Between the copper and the iron of a 350 V servo motor's stator, each of twelve slots needs insulation. That makes 60,000 pieces a year.

- Stack length 120 mm. The wire starts to bend 3 mm outside each end, and must be shielded up to there.
- Slot, measured from the motor's axis: mouth 2.8 mm wide up to radius 28, then widening to 7.8 mm at 29 and 13.6 mm at 39.8, with bottom corners of 0.75 mm.
- After winding, a closing strip 6.7 mm wide and 0.5 mm thick slides in along the slot at radius 29.5. No straight way from wire to iron may remain beside it.
- Each slot passes about 14 W into the iron.
- Winding at 130 °C, with trips at 150 °C.
- The piece is pushed in from the end, and must leave the mouth open for a winding needle 2.2 mm wide.

The slot is the same along its whole length, so the liner is a profile extruded to the slot's shape and cut to 126 mm: the stack plus 3 mm at each end. A folded sheet would have to be creased for each slot and could spring into the needle's way. PPSU keeps its shape at 150 °C.

The wall is 0.5 mm. Passing 14 W through some 43 cm² of it costs about 5 K, which the winding can bear. A play of 0.05 mm to the iron lets the liner slide in.

At the top the profile turns inward and follows the underside of the tooth tips. These two lips end at the mouth and leave 2.48 mm between them, so the needle still enters, with 0.14 mm on each side. The closing strip slides in beneath them, and the overlap leaves no straight path from wire to iron. The bottom corners follow the slot's radius, which saves room for copper.

The model, in FreeCAD:

```python
"""Slot liner. Its lips lie under the tooth tips, over the wedge."""

import FreeCAD as App
import Part
from FreeCAD import Vector
from math import cos, radians, sin, tan

SLOTS, SHEET, SHEETS = 12, 0.5, 240
STACK_L = SHEET * SHEETS
TOOTH_W, SLOT_MOUTH = 7.5, 2.8
SLOT_LIP, SLOT_TOP, SLOT_BOTTOM, SLOT_R = 28, 29, 39.8, 0.75  # along the slot's middle, from the axis
HALF_PITCH = 180 / SLOTS
LINER_T, LINER_PLAY, LINER_FOLD = 0.5, 0.05, 0.3  # a PPSU profile, good for 180 C
CUFF = 3  # the liner stands out of the stack, and laps the wedge by 2.1, plus the thickness of both: no way from wire to iron is shorter


def slope(length, angle):
    return abs(length) * tan(radians(angle))


def outline(corners):
    """A polygon; a third number at a corner is its radius."""
    points = [Vector(corner[0], corner[1], 0) for corner in corners]
    bends = []
    for i, (x, y, *radius) in enumerate(corners):
        point = points[i]
        if radius:
            r = radius[0]
            back = (points[i - 1] - point).normalize()
            ahead = (points[(i + 1) % len(points)] - point).normalize()
            angle = back.getAngle(ahead) / 2
            middle = point + (back + ahead).normalize() * (r / sin(angle) - r)
            bends.append((point + back * (r / tan(angle)), middle, point + ahead * (r / tan(angle))))
        else:
            bends.append((point,))
    edges = []
    for i, bend in enumerate(bends):
        edges.append(Part.makeLine(bends[i - 1][-1], bend[0]))
        if len(bend) == 3:
            edges.append(Part.Arc(*bend).toShape())
    return Part.Face(Part.Wire(edges))


def slot_side(along, inset=0.0):
    """Half the slot's width at that distance from the axis."""
    return slope(along, HALF_PITCH) - (TOOTH_W / 2 + inset) / cos(radians(HALF_PITCH))


LINER_L, LINING = STACK_L + 2 * CUFF, LINER_PLAY + LINER_T


def lining(inset):
    """Lip, shoulder and bottom corner of half a slot, at that distance from the iron."""
    mouth, shoulder = Vector(SLOT_LIP, SLOT_MOUTH / 2, 0), Vector(SLOT_TOP, slot_side(SLOT_TOP), 0)
    along = (shoulder - mouth).normalize()
    lip = mouth + along * LINER_PLAY + Vector(along.y, -along.x, 0) * inset
    shoulder = lip + along * ((slot_side(lip.x, inset) - lip.y) / (along.y - slope(along.x, HALF_PITCH)))
    return [(lip.x, lip.y), (shoulder.x, shoulder.y), (SLOT_BOTTOM - inset, slot_side(SLOT_BOTTOM - inset, inset))]


(lip, shoulder, bottom), (inner_lip, inner_shoulder, inner_bottom) = lining(LINER_PLAY), lining(LINING)
half = [(*bottom, SLOT_R), (*shoulder, LINER_FOLD + LINER_T), lip, inner_lip, (*inner_shoulder, LINER_FOLD), (*inner_bottom, SLOT_R - LINER_T)]
liner = outline(half + [(x, -y, *r) for x, y, *r in half[::-1]]).extrude(Vector(0, 0, LINER_L))

result = liner
Part.show(result)
```
